A fitter turns a drive screw by hand through an 8 mm hole in a plastic cover, and this part shuts the hole against dust the rest of the time. It must come off and go back many times without a tool. The hole lies in a round recess, 10.6 mm across and 1.5 mm deep, and its wall is 1.2 mm thick; at one side a ramp 4 mm wide leads down to the recess floor. On the opposite side the cover's face slopes down at 27° from 3 mm off the hole's centre, so the recess is only 0.3 mm deep at that edge. The end of the screw, a 3 mm hexagon, turns at up to 2,400 rpm inside the hole and stops 0.3 mm short of the recess floor. A pulley turns 3 mm below that floor. The yearly number is 3,000.

Silicone stretches enough to snap in and out by hand, and the bead strips out of its mould. The head is 10 mm across and 1.2 thick, so it lies 0.3 mm below the cover's flat face. On the sloping side its rim would stand 0.7 mm proud of the bare face, where a knock can catch it and push the cap out. A thinner head can't cure that: the face there is 0.5 mm above the recess floor, and the nail's gap under the rim alone takes 0.6. So the cover's designer is asked for a collar round that side of the recess, 1 mm thick, level with the flat face and up to 1.7 mm high on the slope. The head then lies 0.3 mm below the collar too. The cover still lacks this collar, and until it has one the rim stands 0.7 mm proud and a knock can push the cap out.

The neck is 8.4 mm in the 8 mm hole, which makes the seal, and a bead of 9.2 snaps behind the wall. The screw's end reaches into the hole, so the plug is hollow, 5.6 mm inside. The hole squeezes that to about 5.1, still 0.8 mm clear of the hexagon's corners. Its tip is 2.4 mm below the recess floor, 0.6 mm short of the pulley.

To get it out, a fingernail slides down the ramp. The head's rim is cut away by 0.6 mm underneath, so the nail finds an edge to lift.

The part in CadQuery (millimetres):

```python
"""Cap. Z = 0 is the underside of its head, whose rim stands clear; the bead snaps behind the cover's wall."""

import cadquery as cq

CAP_HOLE = 8
CAP_SEAT = 1.2
CAP_D, CAP_T, CAP_NECK, CAP_BEAD, CAP_HOLLOW = 10, 1.2, 8.4, 9.2, 5.6
PRY_UNDER = 0.5
PRY_GAP = 0.6


def turned(outline):
    """A section of radii and lengths, ready to revolve about Z."""
    return cq.Workplane("XZ").polyline(outline).close()


neck, bead, r = -CAP_SEAT, -CAP_SEAT - 1.2, CAP_D / 2
cap = turned([
    (0, CAP_T), (r, CAP_T), (r, PRY_GAP), (r - PRY_UNDER, PRY_GAP), (r - PRY_UNDER, 0), (CAP_NECK / 2, 0), (CAP_NECK / 2, neck),
    (CAP_BEAD / 2, neck - 0.1), (CAP_BEAD / 2, neck - 0.4), (CAP_HOLE / 2 - 0.3, bead), (CAP_HOLLOW / 2, bead), (CAP_HOLLOW / 2, 0), (0, 0),
]).revolve(360, (0, 0, 0), (0, 1, 0))

result = cap
```
